A toy quadcopter stands on four of these, one under each motor. Take the motor's axis as z, the floor as z = 0 and the arm as coming from -x; sizes in mm.

The motor can is 7.0 in diameter with its lower end at z = 6.8. Two 0.65 leads come out of that end and must rise beside the can on the arm's side, at about x = -4.7, to a holder that starts at z = 17.7. The holder has two latches, at +y and -y: each 4 wide, from y = 4.0 to 4.6, with a barb out to 5.0 whose upward face is at z = 14.55. They reach down to z = 13.2 and should keep your part on.

A hard landing, 50 g on the toy's whole 48.6 grams, puts 6 N on one foot, possibly all at one point of contact. The motor needs cooling air. Use is indoors, on hard floors; we need 240,000 a year.

Two prongs in the arm's plane give a stance of 17.4 mm between ball centres and let a two-part mould split along them. The balls are 3 mm, kind to floors. Each prong tapers from 2.4 to 1.2 mm, so the stress stays fairly even: with 6 N on one ball it peaks at about 30 MPa, which PA6 carries even when damp, when it yields at 40 MPa or so.

Above them is a cup with a 7.06 mm bore that slides over the can. The can's rim rests on a shoulder, with 1.2 mm of room below for the leads to turn into a 1.8 mm channel on the arm's side.

Two loops at the top pass over the latches, whose barbs catch under them with 0.15 mm of play. A slit across the rim lets the loops spring outward as they snap on.

The part is injection moulded. The halves also form the side slots for air, and one slide from above cores the bore, channel and loops.

The part in CadQuery (millimetres):

```python
"""Foot."""

import math
import cadquery as cq

MOTOR_L = 20
MOTOR_TOP = 26.8
BARREL_D, BARREL_BORE, SPINE_X, SPINE_W = 8.6, 7.06, 5.7, 4.2
SLOT_H, SLOT_PITCH = 1.6, 3.1
LATCH_W = 4
LATCH_Y = 4
LATCH_T = 0.6
CHANNEL_X = 5.05
CHANNEL_W = 1.8
FOOT_TOP, FOOT_BOTTOM, FOOT_FLOOR, FOOT_SPINE_TOP, FOOT_ROOM_D = 15.8, 5, 0.6, 13.1, 5.6
LOOP_R, LOOP_W, LOOP_T, NOTCH_Z, SLIT_W = 5.9, 7, 1.1, 12.7, 2.6
BALL_D, BALL_X, PRONG_X, PRONG_ROOT_D, PRONG_TIP_D = 3, 8.7, 3.2, 2.4, 1.2
DRAFT = 1
LEAD_IN = 0.3
BASE = (True, True, False)


def side_slots(heights, high, half_long, inner):
    """Slots from both sides, in to y = inner, each with its draft."""
    slots = cq.Workplane("XY")
    for z in heights:
        for s in (1, -1):
            plane = cq.Plane(origin=(0, s * inner, z), xDir=(1, 0, 0), normal=(0, s, 0))
            slots.add(cq.Workplane(plane).rect(2 * half_long, high).extrude(BARREL_D / 2, taper=-DRAFT))
    return slots


def barrel(bottom, top):
    return cq.Workplane("XY", origin=(0, 0, bottom)).circle(BARREL_D / 2).extrude(top - bottom)


def motor_seat(mouth, floor):
    """The bore for the 7 mm can, from its mouth with a lead-in to the face that the can stops on."""
    way, r = math.copysign(1, floor - mouth), BARREL_BORE / 2
    return (
        cq.Workplane("XZ")
        .polyline([(0, mouth), (r + LEAD_IN / 2, mouth), (r, mouth + way * LEAD_IN), (r, floor), (0, floor)])
        .close()
        .revolve(360, (0, 0), (0, 1))
    )


def foot_bore():
    floor = FOOT_BOTTOM + FOOT_FLOOR
    room = cq.Workplane("XY", origin=(0, 0, floor)).circle(FOOT_ROOM_D / 2).extrude(2)
    # the leads' way out from under the motor
    channel = (
        cq.Workplane("XZ")
        .polyline([(0, floor), (0, FOOT_TOP), (-CHANNEL_X - 0.1, FOOT_TOP), (-CHANNEL_X, floor + 1), (-CHANNEL_X + 1, floor)])
        .close()
        .extrude(CHANNEL_W / 2, both=True)
    )
    # the latches' way down through the loops
    half = LATCH_Y + LATCH_T + 0.05
    latch_way = (
        cq.Workplane("YZ")
        .polyline([
            (-half, NOTCH_Z), (half, NOTCH_Z), (half, FOOT_TOP - LEAD_IN), (half + LEAD_IN, FOOT_TOP),
            (-half - LEAD_IN, FOOT_TOP), (-half, FOOT_TOP - LEAD_IN),
        ])
        .close()
        .extrude(LATCH_W / 2 + 0.2, both=True)
    )
    # the slit lets the loops spring over the latches
    slit = cq.Workplane("XY", origin=(0, 0, FOOT_SPINE_TOP)).box(
        2 * SPINE_X, SLIT_W, FOOT_TOP - FOOT_SPINE_TOP, centered=BASE
    )
    return motor_seat(FOOT_TOP, MOTOR_TOP - MOTOR_L).union(room).union(channel).union(latch_way).union(slit)


root, ball = cq.Vector(PRONG_X, 0, FOOT_BOTTOM + 0.9), cq.Vector(BALL_X, 0, BALL_D / 2)
prong_plane = cq.Plane(origin=root, xDir=(0, 1, 0), normal=ball - root)
cone = cq.Solid.makeCone(PRONG_ROOT_D / 2, PRONG_TIP_D / 2, (ball - root).Length).moved(prong_plane.location)
prong = cq.Workplane(obj=cone).union(cq.Workplane("XZ", origin=ball.toTuple()).sphere(BALL_D / 2))

spine = (
    cq.Workplane("XZ")
    .polyline([
        (-SPINE_X + 1.4, FOOT_BOTTOM), (SPINE_X - 1.4, FOOT_BOTTOM), (SPINE_X, FOOT_BOTTOM + 1.4),
        (SPINE_X, FOOT_SPINE_TOP), (-SPINE_X, FOOT_SPINE_TOP), (-SPINE_X, FOOT_BOTTOM + 1.4),
    ])
    .close()
    .extrude(SPINE_W / 2, both=True)
)
loops = (
    cq.Workplane("XY", origin=(0, 0, FOOT_TOP - LOOP_T))
    .circle(LOOP_R)
    .extrude(LOOP_T)
    .intersect(
        cq.Workplane("XY", origin=(0, 0, FOOT_TOP - LOOP_T)).box(LOOP_W, 2 * LOOP_R + 1, LOOP_T, centered=BASE)
    )
)
slot_heights = [MOTOR_TOP - MOTOR_L + SLOT_H / 2 + 0.1 + k * SLOT_PITCH for k in range(2)]
foot = (
    barrel(FOOT_BOTTOM, FOOT_TOP)
    .union(spine)
    .union(loops)
    .union(prong)
    .union(prong.rotate((0, 0, 0), (0, 0, 1), 180))
    .cut(side_slots(slot_heights, SLOT_H - 0.1, BARREL_D / 2, SPINE_W / 2))
    .cut(foot_bore())
)

result = foot
```
